A robot's elbow motor needs a flange that holds its shaft true to the reducer below and keeps the reducer's grease from leaking out past motor and frame. Measured from the motor's face, the motor has a 50 mm pilot, 3 mm high, and four 4.5 mm holes on a 70 mm circle, at the corners of its 60 mm square; the frame has a flat seat 7 mm away, in a 92 mm pocket, with a 64 mm bore 9.9 mm deep and four M4 threads at 39.5 mm radius, 15° to either side of the middle of two opposite motor sides; and a 28 mm hub turns on the shaft, from 8 mm outward. The joint's peak of 73 N m comes back through 50:1 as 1.5 N m, the surroundings are dry and at most 40 °C, and 1,000 flanges are needed a year.

Everything that matters here is concentric, so the flange is turned from 6061-T6 bar. A 50 mm bore takes the motor's pilot, and a 63.96 mm spigot enters the frame's bore with 0.02 mm of play all round. The spigot is 8 mm long and so ends inside the 9.9 mm bore. A 1.5 mm wide relief at its root lets the flange seat flat.

Grease has two ways out round the flange, and each gets an O-ring of 1.5 mm cord. The groove in the flange's face under the motor is 1.2 mm deep, which squeezes the cord by 0.3 mm. The one round the spigot has a 61.5 mm floor and leaves 1.25 mm.

The motor's screws go into M4 threads through the full 7 mm. The four frame screws pass through clear holes beside the motor's flat sides, where a driver reaches them from above once the panel's brackets are off. Motor and flange therefore come out together. The 90 mm rim clears the pocket by 1 mm all round.

The model, in build123d:

```python
"""Motor flange, drawn upside down: z = 0 is the face that meets the motor, and +z points down to the reducer."""

import math
from collections import namedtuple
from build123d import *

LEAD_IN = 0.5
PITCH = {3: 0.5, 4: 0.7, 5: 0.8, 6: 1, 8: 1.25, 10: 1.5, 12: 1.75, 16: 2, 32: 1.5}
CLEAR = {3: 3.4, 4: 4.5, 5: 5.5, 10: 11}
COUNTERBORE = {3: (6, 3.3), 4: (8, 4.4), 5: (10, 5.3), 10: (17, 10.3)}
POINT = math.tan(math.radians(20))  # of a 140 degree drill, for each mm of radius
UP = (0, 0, 1)
CUT = Mode.SUBTRACT
Holes = namedtuple("Holes", "spots way d depth kind through sink", defaults=("drill", True, None))


def polar(r, angle, centre=(0, 0)):
    return centre[0] + r * math.cos(math.radians(angle)), centre[1] + r * math.sin(math.radians(angle))


def circle_of(d, count, start=0, centre=(0, 0)):
    return [polar(d / 2, start + 360 * k / count, centre) for k in range(count)]


def level(spots, z):
    return [(x, y, z) for x, y in spots]


def tapped(spots, way, size, depth, through=False):
    return Holes(spots, way, size, depth, "tap", through)


def screw_holes(spots, way, size, depth, sunk=False):
    return Holes(spots, way, CLEAR[size], depth, sink=COUNTERBORE[size] if sunk else None)


def drilled_depth(holes):
    """How deep the full diameter of a blind hole is drilled, its thread or reamed length included."""
    return holes.depth + {"tap": 3 * PITCH.get(holes.d, 0), "ream": 1, "drill": 0}[holes.kind]


def drill_size(holes):
    return {"tap": round(holes.d - PITCH.get(holes.d, 0), 2), "ream": holes.d - 0.2, "drill": holes.d}[holes.kind]


Servo = namedtuple("Servo", "side length flange pilot spigot bolts shaft reach encoder")
SERVO_400 = Servo(60, 118, 6, 50, 3, 70, 14, 30, 28)
MOTOR_BOLTS = circle_of(SERVO_400.bolts, 4, 45)
CORD, SQUEEZED, SEAL_GROOVE = 1.5, 1.2, 2.1
SPIGOT_SEAL = 61.5
MOTOR_SEAL = 54
FLANGE_D = 90
FLANGE_T = 7
FLANGE_SPIGOT = 64
FLANGE_SPIGOT_H = 8
FLANGE_BOLTS = [polar(39.5, angle) for angle in (75, 105, 255, 285)]


def broken(points):
    """A profile of (r, z) corners; a third number breaks that corner with a chamfer."""
    out = []
    for before, corner, after in zip([points[-1], *points], points, [*points[1:], points[0]]):
        if len(corner) == 2:
            out.append(corner)
            continue
        for other in (before, after):
            share = corner[2] / math.dist(corner[:2], other[:2])
            out.append(tuple(a + (b - a) * share for a, b in zip(corner[:2], other[:2])))
    return out


def spun(points):
    return Solid.revolve(Face(Wire.make_polygon([(r, 0, z) for r, z in broken(points)])), 360, Axis.Z)


def turn(points, spots=((0, 0),), mode=Mode.ADD):
    """Revolves a profile about an upright axis at each spot."""
    with Locations(*spots):
        add(spun(points), mode=mode)


def cut_holes(*patterns):
    for holes in patterns:
        r, depth = holes.d / 2, holes.depth
        mouth = [(r, 0)]
        if holes.sink:
            wide, deep = holes.sink
            mouth = [(wide / 2, 0), (wide / 2, deep), (r, deep)] if deep else [(wide / 2, 0), (r, wide / 2 - r)]
        floor = [(0, depth)]
        if not holes.through:
            core, bottom = drill_size(holes) / 2, drilled_depth(holes)
            floor = [(core, depth), (core, bottom)] * (holes.kind != "drill") + [(0, bottom + core * POINT)]
        with Locations(*(Plane(spot, z_dir=holes.way).location for spot in holes.spots)):
            add(spun([(0, 0), *mouth, (r, depth), *floor]), mode=CUT)


FLANGE_TOP, SEAL_Z = FLANGE_T + FLANGE_SPIGOT_H, FLANGE_T + 3.5
FLANGE_OUTSIDE = [(FLANGE_D / 2, 0, LEAD_IN), (FLANGE_D / 2, FLANGE_T, LEAD_IN), (FLANGE_SPIGOT / 2 - 0.02, FLANGE_T), (FLANGE_SPIGOT / 2 - 0.02, FLANGE_TOP, LEAD_IN)]
FLANGE_INSIDE = [(SERVO_400.pilot / 2, FLANGE_TOP, LEAD_IN), (SERVO_400.pilot / 2, 0, LEAD_IN)]
FLANGE_GROOVES = [(SPIGOT_SEAL, SEAL_Z, SEAL_Z + SEAL_GROOVE), (FLANGE_SPIGOT - 0.8, FLANGE_T, FLANGE_T + 1.5)]  # for the O-ring; the shoulder's relief
FLANGE_HOLES = [tapped(level(MOTOR_BOLTS, 0), UP, 4, FLANGE_T, True), screw_holes(level(FLANGE_BOLTS, 0), UP, 4, FLANGE_T)]


def seal_groove(bore, face, way):
    r, floor = (bore + CORD) / 2, face + way * SQUEEZED
    turn([(r - SEAL_GROOVE / 2, face), (r + SEAL_GROOVE / 2, face), (r + SEAL_GROOVE / 2, floor), (r - SEAL_GROOVE / 2, floor)], mode=CUT)


with BuildPart() as flange:
    turn(FLANGE_OUTSIDE + FLANGE_INSIDE)
    for d, z0, z1 in FLANGE_GROOVES:
        turn([(d / 2, z0), (FLANGE_SPIGOT, z0), (FLANGE_SPIGOT, z1), (d / 2, z1)], mode=CUT)
    seal_groove(MOTOR_SEAL, 0, 1)
    cut_holes(*FLANGE_HOLES)

result = flange.part
```
